In each shoulder of a reception robot, a level 15 mm shaft runs in two ball bearings of 15 x 35 x 11 mm, both in one 35 mm housing bore. This part keeps the inner rings apart: from the first bearing's facing side, the second begins at 29 mm. The inner rings' faces are 21.4 mm across, and the outer rings stand still while this part turns with the shaft at up to 10 rpm. Bearings and part go in first; the shaft, its end chamfered by 0.8 mm, is then pushed in blind from the first bearing's side. A sideways push on the arm brings up to 90 N along the shaft. We need 60 a year.

The part must hold 29 mm between the inner rings, touch nothing else that stands still, and wait on centre for a shaft that nobody can see. It is turned from 35 mm aluminium bar.

The sleeve is 20 mm outside, so it bears only on the inner rings. Its bore of 15.2 mm passes the shaft freely. Over 133 mm² of section, 90 N is 0.7 MPa, so strength decides nothing.

A plain sleeve would drop 7.5 mm in the housing and block the shaft. A collar of 34.4 mm lets it drop only 0.3 mm, which the shaft's chamfer and a 0.5 mm chamfer in the bore's mouth take up. The collar is 6 mm long and sits near the entry end, behind a 1 mm nose that keeps it off the outer ring.

CAD program (CadQuery, mm):

```python
"""Shaft spacer."""

import cadquery as cq

BEARING = (15, 35, 11)
UNIT_SEATS = (4, 44)
COLLAR_D = 20
SPACER_NOSE, SPACER_COLLAR = 1, 6


def spacer_outline(bearing, seats, d):
    """A sleeve between two inner rings, from the end where the shaft enters. Its collar centres it in the housing until the shaft is in."""
    bore, collar, length, back = bearing[0] / 2 + 0.1, bearing[1] / 2 - 0.3, seats[1] - seats[0] - bearing[2], SPACER_NOSE + SPACER_COLLAR
    return [(bore, 0.5), (bore + 0.5, 0), (d / 2, 0), (d / 2, SPACER_NOSE), (collar, SPACER_NOSE), (collar, back), (d / 2, back), (d / 2, length), (bore, length)]


SHAFT_SPACER = spacer_outline(BEARING, UNIT_SEATS, COLLAR_D)

result = cq.Workplane("XZ").polyline(SHAFT_SPACER).close().revolve(360, (0, 0, 0), (0, 1, 0))
```
